Eight of these mounts a year each hold a rod antenna at a corner of a cube satellite, pointing along the body's diagonal. With the datum on the panel under the mount's centre and x outward along the panel's diagonal, the antenna's axis passes 5.5 mm above the datum and rises 35.3 degrees; its screw-in jack has a 1/4-36 thread 7 mm long and a flange 8 mm across flats, and its lead drops through a 6.5 mm hole in the panel at x -9.2. Two M2.5 screws come at y ±8.5, a rail stands 12 mm from the centre on one side and the body's edge 11 mm on the other, both at 45 degrees to x, and the rod with its plug weighs 6 g, under 10 g at launch.

The load is tiny, so the angle and the jack's thread settle the shape. It is milled from 6061-T6, with the part set on an angle plate for the sloping seat and bore.

The foot is 20 mm square and 2.5 mm thick, turned 45 degrees to x, so its sides run parallel to rail and edge and stay clear of both.

On it stands a wedge 10 mm wide. Its seat is square to the antenna's axis, 3 mm along it from the datum's normal, and carries the jack's flange. Around the 6.35 mm thread the wedge keeps 1.8 mm at the sides and top.

The thread's bore is 8.2 mm deep for a 7 mm stud. A 5.65 mm bore carries on along the same axis and leaves through the underside over the panel's hole, so the lead needs no slot of its own.

The model, in build123d:

```python
"""Whip base."""

import math
from functools import cache
from build123d import *

SMA = 6.35
CLEARANCE = {2: 2.4, 2.5: 2.9, 3: 3.4}
WHIP_FOOT = (20, 20, 2.5)
WHIP_SCREW = 6
WHIP_RISE = math.degrees(math.atan(1 / math.sqrt(2)))
WHIP_AXIS_HEIGHT, WHIP_SEAT, WHIP_WEDGE, WHIP_WEDGE_TOP = 5.5, 3, 10, 5
SMA_STUD = 7
SMA_CORE = 5.65
DOWN = (Align.CENTER, Align.CENTER, Align.MAX)


def at(points, z=0):
    """Places that look up, on the level z."""
    return [Pos(x, y, z) for x, y in points]


def drilled(places, d, depth):
    with Locations(*places):
        Cylinder(d / 2, depth, align=DOWN, mode=Mode.SUBTRACT)


WHIP_AXIS = Pos(0, 0, WHIP_AXIS_HEIGHT) * Rot(Y=90 - WHIP_RISE) * Pos(0, 0, WHIP_SEAT)  # on the base's seat


@cache
def make_whip_base():
    """x runs outward along the panel's diagonal."""
    with BuildPart() as part:
        with BuildSketch(Plane.XZ):
            with Locations(Pos(0, WHIP_AXIS_HEIGHT) * Rot(Z=WHIP_RISE) * Pos(WHIP_SEAT, WHIP_WEDGE_TOP)):
                Rectangle(30, 20, align=(Align.MAX, Align.MAX))
        extrude(amount=WHIP_WEDGE / 2, both=True)
        with BuildSketch() as foot:
            RectangleRounded(*WHIP_FOOT[:2], 1.5, rotation=45)
        extrude(amount=20, mode=Mode.INTERSECT)
        extrude(foot.sketch, WHIP_FOOT[2])
        drilled(at([(0, side * WHIP_SCREW * math.sqrt(2)) for side in (-1, 1)], WHIP_FOOT[2]), CLEARANCE[2.5], WHIP_FOOT[2])
        drilled([WHIP_AXIS], SMA, SMA_STUD + 1.2)
        drilled([WHIP_AXIS], SMA_CORE, 20)
    return part.part


result = make_whip_base()
```
